The part closes the underside of a toy's hollow sheet-metal shoe and is what the toy walks on.
- The shoe has a flat flange all round, 0.25 mm thick: 20.8 mm wide at the toe, 18.3 at the heel and 45.8 long, with corners of 2.9 mm radius. The shoe's wall rises 1.3 mm inside the flange's edge.
- The flange's edge is sharp and must be covered, since hands hold the feet during winding.
- The joint carries 5 N up or down.
- The other foot is parallel, 25 mm away centre to centre, and steps past it; leave at least 2 mm between them.
- The toy slides and steps on smooth tables, indoors.
- The colour differs from the shoe's.
- Each toy has two: 200,000 a year.

Covering a sharp flange and fastening the part can be one operation: a shallow tray whose rim is crimped over the flange. It is pressed from 0.25 mm DC01 and lacquered. The rim reaches 2.2 mm above the floor when the shoe is set in, and is then folded down.

The tray is 22 mm wide at the toe, 19.5 at the heel and 47 long. That leaves 0.35 mm round the flange for an easy drop-in, and 25 − 22 = 3 mm between the two feet. The crimped lip reaches 0.7 mm over the flange and stops 0.6 mm short of the shoe's wall.

The middle of the underside is pressed 0.2 mm lower than the border. The toy therefore walks on a flat panel, and the bent edge with its lacquer stays off the table.

CAD program (FreeCAD, mm):

```python
"""Sole."""

import math

import FreeCAD as App
import Part
from FreeCAD import Vector

TIN = 0.25
TAB_R = 0.1
TOE_Y = -30
HEEL_Y = 17
TOE_W = 22
HEEL_W = 19.5
SOLE_R = 3.5
PANEL_IN = 1.7
PANEL_H = 0.2
HEM_IN = 1.3


def both_sides(half):
    """Corners (x, y, radius) of the side toward +x, from the bottom up, and their mirror image."""
    return half + [(-x, y, r) for x, y, r in half[::-1] if x]


def rounded(corners, inset, z):
    """Wire at height z through the rounded corners, moved inward by inset."""
    points = [Vector(x, y, z) for x, y, _ in corners]
    count = len(points)
    normals = [
        (points[(i + 1) % count] - points[i]).cross(Vector(0, 0, 1)).normalize()
        for i in range(count)
    ]
    arcs = []
    for i, (_, _, r) in enumerate(corners):
        before, after = normals[i - 1], normals[i]
        center = points[i] - (before + after) * (r / (1 + before.dot(after)))
        middle = (before + after).normalize()
        arcs.append([center + n * (r - inset) for n in (before, middle, after)])
    edges = []
    for i, (start, middle, end) in enumerate(arcs):
        edges.append(Part.Arc(start, middle, end).toShape())
        edges.append(Part.LineSegment(end, arcs[(i + 1) % count][0]).toShape())
    return Part.Wire(edges)


def at_height(edges, z):
    return [e for e in edges if all(abs(v.Z - z) < 1e-4 for v in e.Vertexes)]


FLANGE_Z = PANEL_H + TIN


def foot_outline(inset, z):
    return rounded(both_sides([(TOE_W / 2, TOE_Y, SOLE_R), (HEEL_W / 2, HEEL_Y, SOLE_R)]), inset, z)


def sole_tray(inside, height, bend):
    """The sole up to height, with its tread panel; bend is the inside radius at the foot of its rim."""
    floor = PANEL_H + inside
    form = Part.Face(foot_outline(inside, floor)).extrude(Vector(0, 0, height - floor))
    form = form.makeFillet(bend + TIN - inside, at_height(form.Edges, floor))
    slope = PANEL_H * math.tan(math.radians(65))
    panel = Part.makeLoft(
        [foot_outline(PANEL_IN + slope, floor - PANEL_H), foot_outline(PANEL_IN, floor)], True, True
    )
    return form.fuse(panel).removeSplitter()


top = FLANGE_Z + 2 * TIN

part = sole_tray(0, top, TAB_R)
part = part.makeFillet(TAB_R + TIN, at_height(part.Edges, top))

room = sole_tray(TIN, top - TIN, TAB_R)
room = room.makeFillet(TAB_R, at_height(room.Edges, top - TIN))

opening = Part.Face(foot_outline(HEM_IN, top - TIN)).extrude(Vector(0, 0, TIN))

result = part.cut(room).cut(opening).removeSplitter()
Part.show(result)
```
